A drone's boom fairing is two thin shells, upper and lower, joined along z 0. Back that seam from inside on the left, beside the front lift motor. The origin is where the motor's axis meets the boom's; x runs aft, y to the right, z up.

Outside half-widths are 27, 33, 31, 28 and 26 mm at x -33, 0, 35, 84 and 150. The shells are 1.05 thick. A former's front face stands at x 147. The motor's bell, 57 across, turns above the seam and leans; its lowest edge comes down to z 4.3. Nothing may touch it.

The fairing carries air and handling only, say a 50 N squeeze, at up to 70 °C. Each aircraft takes two, so 400 a year.

Two edges 1.05 thick give poor glue area, so the strip laps 6 mm on each shell. It runs from x -36 to 146.7, which leaves 0.3 to the former. That makes nearly 1,100 mm² on the lower shell and about 940 on the upper, ample for a 50 N squeeze.

Beside the motor the full height would reach z 6, above the bell's lowest edge. From x -26 to 26 the strip is therefore cut off at z 3, which keeps it 1.3 lower than the bell's edge. The lower shell keeps its whole lap there, and the upper one keeps 3.

The strip is 0.9 thick, and its outer face lies 1.25 inside the fairing's surface, so 0.2 is left for glue. The boom swells at the motor and narrows again, so a flat strip would stand off the shells. Sintered PA12 follows that curve without a forming tool.

The part in FreeCAD (millimetres):

```python
"""Front boom strip left."""

import math

import FreeCAD as App
import Part
from FreeCAD import Vector

WALL = 1.05
LINER = WALL + 0.2  # from the outside of a shell to the frames bonded in it
FIT = 0.3  # play of a tab, tube or wire in a hole that is cut or sintered
STRIP = 0.9  # seam strips, which both halves of a shell are lapped on
BOOM_ROWS = (
    (-57, 2, -2, 2, 0, 0.55, 0.55),
    (-53, 10, -4.5, 5.5, 0, 0.58, 0.58),
    (-45, 19, -7.5, 9.5, 0, 0.64, 0.62),
    (-33, 27, -10.5, 12.5, 0, 0.72, 0.66),
    (0, 33, -13, 14.5, 0, 0.78, 0.7),
    (35, 31, -14.5, 15.5, 0, 0.76, 0.7),
    (84, 28, -15, 16, 0, 0.74, 0.72),
    (150, 26, -16, 16, 0, 0.72, 0.72),
    (240, 26, -17.5, 16, 0, 0.72, 0.72),
    (470, 26, -18.5, 17.5, 0, 0.72, 0.72),
    (665, 26, -18, 18.5, 0, 0.72, 0.72),
    (740, 29, -17, 18.5, 0, 0.72, 0.7),
    (812, 33, -15.5, 18, 0, 0.72, 0.68),
    (870, 28, -15, 16.5, 0, 0.66, 0.64),
    (936, 19, -14.5, 15.5, 0, 0.6, 0.6),
    (1030, 12.3, -12.3, 12.3, 0, 0.55, 0.55),
    (1050, 12, -12, 12, 0, 0.55, 0.55),
)
BOOM = (BOOM_ROWS, 1.5, 0)
FORMER_X, FORMER_THICK = (150, 670), 6
BOOM_LAP, BOOM_STRIP_ENDS, BOOM_STRIP_NOTCH = 6, (-36, 980), (52, 3)  # the notch at each motor: length, and the z that it begins at


def between(rows, x):
    """The row at x, on curves that pass through the given rows and never overshoot them."""
    k = min(max(sum(row[0] <= x for row in rows) - 1, 0), len(rows) - 2)
    step = rows[k + 1][0] - rows[k][0]
    t = (x - rows[k][0]) / step

    def slope(i, column):
        p, q = ((rows[j + 1][column] - rows[j][column]) / (rows[j + 1][0] - rows[j][0]) for j in (max(i - 1, 0), min(i, len(rows) - 2)))
        return 2 * p * q / (p + q) if p * q > 0 else 0

    return [(1 + 2 * t) * (1 - t) ** 2 * a + t * (1 - t) ** 2 * step * slope(k, c) + t * t * (3 - 2 * t) * b + t * t * (t - 1) * step * slope(k + 1, c) for c, (a, b) in enumerate(zip(rows[k], rows[k + 1]))]


def quarter(body, x, way, inset=0):
    """Control points (y, z) of a body's section at x, from its widest line up (way 1) or down, inset from the outside."""
    rows, lean, keel = body
    row, ahead = between(rows, x), between(rows, x + 0.01)
    half, bottom, top = (row[c] + sign * inset * math.hypot(1, (ahead[c] - row[c]) / 0.01) for c, sign in ((1, -1), (2, 1), (3, -1)))
    mid, end, full, vee = (row[4], top, row[5], 0) if way > 0 else (row[4], bottom, row[6], keel)
    rise = full * (end - mid)
    return [(half, mid), (half - abs(rise) * math.tan(math.radians(lean)), mid + rise), (full * half, end + full * half * math.tan(math.radians(vee))), (0, end)]


def ring(body, x, inset=0):
    """A body's whole section at x."""
    edges = []
    for side, way in ((1, 1), (-1, 1), (-1, -1), (1, -1)):
        curve = Part.BezierCurve()
        curve.setPoles([Vector(x, side * y, z) for y, z in quarter(body, x, way, inset)][:: side * way])
        edges.append(curve.toShape())
    return Part.Wire(edges)


def hull(body, inset=0, count=34, crowd=1.7):
    """The solid of a pod or boom, or the room inside it. The sections crowd toward the nose."""
    first, last = body[0][0][0], body[0][-1][0]
    stations = [first + inset, *(first + (last - first) * (k / count) ** crowd for k in range(1, count + 1))]
    return Part.makeLoft([ring(body, x, inset) for x in stations], True, False, False, 8)


def block(xs, ys, zs):
    """A box between pairs of coordinates."""
    return Part.makeBox(*(abs(b - a) for a, b in (xs, ys, zs)), Vector(min(xs), min(ys), min(zs)))


def boom_hull(inset=0):
    return hull(BOOM, inset, 44, 1.5)


def seam_strip(solid, within):
    """Lies inside a seam, and laps on both shells. solid(inset) is the body that they make."""
    return solid(LINER).common(within).cut(solid(LINER + STRIP))


def boom_strip(xs, motor_x):
    """Backs the fairings' right seam from a former on past its motor, where it is cut low."""
    long, low = BOOM_STRIP_NOTCH
    strip = seam_strip(boom_hull, block(xs, (0, 50), (-BOOM_LAP, BOOM_LAP)))
    return strip.cut(block((motor_x - long / 2, motor_x + long / 2), (0, 50), (low, 20)))


part = boom_strip((BOOM_STRIP_ENDS[0], FORMER_X[0] - FORMER_THICK / 2 - FIT), 0)

result = part.mirror(Vector(0, 0, 0), Vector(0, 1, 0))
Part.show(result)
```
